One link turns a wheel's rotation into the movement of two legs and the head of a toy insect. Millimetres: x outward, y rearward, z up from the ground.

- Crank pin: 2.4 dia, circling at radius 3 about y 7.5, z 9, 425 times a minute.
- Leg axles: 4.4 dia, at y −6.5 and 21.5, z 12. They may guide the link.
- Space between bearing faces and leg forks: x 22.45 to 24.15.
- Forks: x 24.15 to 25.85, slots 2.6 wide, to be driven at (y −5.35, z 16.55) and (20.15, 19.5) at mid-stroke.
- Head: driven through a 3.0 wide slot, open below, z 12.9 to 18.9, at x 14.7, y −36.
- Bulkhead gap on the way: y −24.5, x 22.3 to 24.3, above z 9.2.
- At motor stall the crank pushes with 7.7 N at mid-stroke.
- Runs ungreased; 200,000 a year.

A small link that slides ungreased, seven strokes a second, calls for acetal, injection moulded.

It is a flat bar, 1.4 mm thick. Two long slots, 4.6 mm high, ride on the leg axles, so the link needs no guide of its own. An upright slot, 2.6 mm wide, takes the crank pin: it passes on the fore-and-aft movement and lets the rise and fall go by. Two 2.4 mm pins, 1.5 mm long, enter the forks.

For the head, a bar runs forward through the bulkhead, and an arm turns inward to an upright 2.8 mm pin with a tapered point that finds its slot from below.

This pin stands well beside the bar, so a held head bends it. A bar of 1.4 by 2.5 mm, made for the present bulkhead gap, would lie 8.6 mm from the pin. Each newton would bend it with 8.6 N mm, about 10.5 MPa, and the full 7.7 N would give 81 MPa, beyond acetal's yield: a head held fast could damage it, the more so toward the ends of the stroke, where the crank pushes harder.

The bar is therefore 2 by 4 mm, x 22 to 24 and z 8.1 to 12.1, from the arm back to y −14. The pin stands 8.3 mm beside it, and 7.7 N gives 24 MPa. The push also lies up to 5.3 mm above the bar's middle, which adds 8 MPa. Together that is about half of acetal's yield of some 65 MPa, so the bar bears about twice the push. The crank exceeds that only within 30 degrees of the ends of its stroke, where it has 0.4 mm left to go, and the bar springs.

Behind y −14 the bar is 1.4 by 4 mm, to pass the bearing face of the middle leg. The bulkhead and that bearing, 18 mm apart, hold it sideways, so at y −14 some 42% of the sideways bending is left, 27 N mm or 20 MPa.

This bar doesn't pass the present bulkhead gap. The bulkhead's designer is asked to open the gap to x 21.7 and down to z 7.7, which leaves 0.3 mm on each side of the bar and 0.4 mm under it.

The model, in CadQuery, has the 2 by 4 mm bar, made for the larger bulkhead gap:

```python
"""Left rod."""

from math import radians, tan
import cadquery as cq

PLAY = 0.2  # running fits, on the diameter
WHEEL_Y, WHEEL_D = 7.5, 18
WHEEL_Z = WHEEL_D / 2
HIP_SPAN, HIP_Z = 14, 12  # the middle and rear legs rock about cross axes before and behind the wheels
MIDDLE_Y, REAR_Y = WHEEL_Y - HIP_SPAN, WHEEL_Y + HIP_SPAN
NECK_Y = -36  # the head swings about an upright axis here, the neck axis, at x 0
TILLER, TILLER_PIN, TILLER_TOP = 14.7, 2.8, 17.4  # the left rod's upright pin runs in a closed slot, abreast of the neck axis
TILLER_BAR, TILLER_ARM = (8.1, 12.1), (1.6, 5.5)  # from, to height; thickness, width at the root. The bar springs if the head is forced round
TILLER_SIDE, TILLER_BACK = 22, -14  # the bar's inner face, x, and how far back it lies there, y; the bar is thicker than the link, to bear a held head
THROW, CRANK_PIN, ROD_PIN = 3, 2.4, 2.4
STUB_D = 4.4
ROD_X, LEVER_X, ROD_RIM, END_FLOAT = (22.6, 24), (24.15, 25.85), 1.2, 0.15
PIN_END = LEVER_X[1] - 2 * END_FLOAT - 0.05  # with all end float taken up, the pins stay inside the forks
MIDDLE_PIN, REAR_PIN = (1.15, 4.55), (-1.35, 7.5)  # behind and above the leg's axis, at mid stroke


def slope(angle):
    return tan(radians(angle))


def side(x):
    """A workplane across the rod at x, with y and z as its axes."""
    return cq.Workplane("YZ", origin=(x, 0, 0))


TILLER_FOOT = TILLER_BAR[1] + (TILLER_SIDE - TILLER) * slope(3)  # the arm's top rises to the pin; the mould shuts beside it

run, rim, r = 2 * THROW + 0.6, 2 * ROD_RIM, TILLER_PIN / 2
pins = [(y + back, HIP_Z + up) for y, (back, up) in ((MIDDLE_Y, MIDDLE_PIN), (REAR_Y, REAR_PIN))]
(low, high), (thick, root) = TILLER_BAR, TILLER_ARM
hips = [(MIDDLE_Y, HIP_Z), (REAR_Y, HIP_Z)]
link = ROD_X[1] - ROD_X[0]
hip_slot, crank_slot = STUB_D + PLAY, CRANK_PIN + PLAY

part = side(ROD_X[0]).center(WHEEL_Y, HIP_Z).rect(2 * HIP_SPAN, rim).extrude(link)
part = part.union(
    side(ROD_X[0])
    .polyline([(NECK_Y - r - 0.2, low), (MIDDLE_Y - THROW, low), (MIDDLE_Y - THROW, high), (NECK_Y - r - 0.2, high)])
    .close()
    .extrude(link)
)
for y, z in pins:
    part = part.union(
        side(ROD_X[0])
        .polyline([(y - 3, HIP_Z), (y + 3, HIP_Z), (y + ROD_PIN / 2 + 0.2, z), (y - ROD_PIN / 2 - 0.2, z)])
        .close()
        .extrude(link)
    )
part = (
    part.union(side(ROD_X[0]).pushPoints(pins).circle(ROD_PIN / 2 + 0.2).extrude(link))
    .union(side(ROD_X[0]).pushPoints(hips).slot2D(run + hip_slot + rim, hip_slot + rim).extrude(link))
    .union(side(ROD_X[0]).pushPoints([(WHEEL_Y, WHEEL_Z)]).slot2D(run + crank_slot + rim, crank_slot + rim, 90).extrude(link))
    .cut(side(ROD_X[0]).pushPoints(hips).slot2D(run + hip_slot, hip_slot).extrude(link))
    .cut(side(ROD_X[0]).pushPoints([(WHEEL_Y, WHEEL_Z)]).slot2D(run + crank_slot, crank_slot, 90).extrude(link))
)

part = part.union(side(ROD_X[1]).pushPoints(pins).circle(ROD_PIN / 2).extrude(PIN_END - ROD_X[1]))
part = part.faces(">X").edges().chamfer(0.3)

# thickens the bar inward
part = part.union(
    side(TILLER_SIDE)
    .polyline([(NECK_Y - r - 0.2, low), (TILLER_BACK, low), (TILLER_BACK, high), (NECK_Y - r - 0.2, high)])
    .close()
    .extrude(ROD_X[0] - TILLER_SIDE)
)

ends = [
    (TILLER, NECK_Y - r, NECK_Y + r, TILLER_FOOT - thick, TILLER_FOOT),
    (TILLER_SIDE, NECK_Y - r - 0.2, NECK_Y - r + root, high - thick, high),
]
arm = cq.Solid.makeLoft(
    [
        cq.Wire.makePolygon([cq.Vector(x, y0, z0), cq.Vector(x, y1, z0), cq.Vector(x, y1, z1), cq.Vector(x, y0, z1)], close=True)
        for x, y0, y1, z0, z1 in ends
    ],
    True,
)
part = part.union(cq.Workplane(obj=arm))

tiller_pin = (
    cq.Workplane("XZ", origin=(TILLER, NECK_Y, 0))
    .polyline([
        (0, TILLER_FOOT - thick),
        (r, TILLER_FOOT - thick),
        (r, TILLER_TOP - 2),
        (r - 2 * slope(25), TILLER_TOP),  # its point finds the slot
        (0, TILLER_TOP),
    ])
    .close()
    .revolve(360, (0, 0, 0), (0, 1, 0))
)
result = part.union(tiller_pin)
```
